- Job: close the mouth of a stator slot, so that no wire touches iron or works out toward the rotor.
- Slot, by radius from the motor's axis: 2.4 mm wide from 50 to 50.8 mm, flaring to 5.45 mm at 51.8 mm. Beyond that each side leans out 5° from the slot's centre line, along teeth 3.6 mm wide.
- Slot liner: 0.25 mm film on both flanks, 0.03 mm off the iron, starting at radius 51.85 mm.
- Coil: begins at radius 52.5 mm, where it is 4.1 mm wide.
- Core length 100 mm. Nothing may reach inside radius 50 mm, where the rotor passes.
- 200 V class winding, warm in service; everything is varnished after winding.
- 108,000 a year.

The liner stops at the tooth tips, so the gap over the coil needs a cap that overlaps it. A strip of 0.25 mm PET film does this: it insulates, takes little of the slot, and can be die-cut and formed hot over a mandrel.

The section is a round arch with two straight legs. The arch, 2.5 mm in outside radius, lies 0.2 mm under the tooth tips and can't pass the 2.4 mm mouth. Its crown stays 0.75 mm outside the stator bore. The legs follow the teeth to radius 56.5 mm, inside the liner, and lap it by 4.65 mm, which gives a long path from copper to iron. They have 0.02 mm of play against the liner, so the strip can be threaded along the slot and varnish can bond it. It is 106 mm long, so 3 mm stands out at each end, where wires bend over the core's edge.

The model, in FreeCAD:

```python
"""Slot wedge. A cap over the coil, with its legs inside the liner."""

import math
import FreeCAD as App
import Part
from FreeCAD import Vector

STACK = 100
SLOTS = 36
TOOTH_W = 3.6
SLOT_HALF_ANGLE = 180 / SLOTS
LINER_T = 0.25
LINER_PLAY = 0.03
LINER_CUFF = 3
LAP_INSET = LINER_PLAY + LINER_T + 0.02
WEDGE_CENTRE, WEDGE_TO = 53.3, 56.5


def tan(angle):
    return math.tan(math.radians(angle))


def polar(radius, angle):
    return radius * math.cos(math.radians(angle)), radius * math.sin(math.radians(angle))


def flank(inset, x):
    """The slot's half width at x, narrowed by inset."""
    return x * tan(SLOT_HALF_ANGLE) - (TOOTH_W / 2 + inset) / polar(1, SLOT_HALF_ANGLE)[0]


def wedge_radius(inset):
    return polar(WEDGE_CENTRE, SLOT_HALF_ANGLE)[1] - TOOTH_W / 2 - inset


def slot_arch(inset, end):
    """The top of a slot: a round arch toward the bore, with legs that follow the teeth to x = end."""
    radius, width = wedge_radius(inset), flank(inset, end)
    dx, dy = polar(radius, 90 + SLOT_HALF_ANGLE)
    low, high = Vector(WEDGE_CENTRE + dx, -dy, 0), Vector(WEDGE_CENTRE + dx, dy, 0)
    legs = Part.makePolygon([low, Vector(end, -width, 0), Vector(end, width, 0), high])
    arc = Part.Arc(high, Vector(WEDGE_CENTRE - radius, 0, 0), low).toShape()
    return Part.Face(Part.Wire(legs.Edges + [arc]))


outside, inside = slot_arch(LAP_INSET, WEDGE_TO), slot_arch(LAP_INSET + LINER_T, WEDGE_TO + 1)
half_length = STACK / 2 + LINER_CUFF
profile = outside.cut(inside).Faces[0]
wedge = profile.translated(Vector(0, 0, -half_length)).extrude(Vector(0, 0, 2 * half_length))

result = wedge
Part.show(result)
```
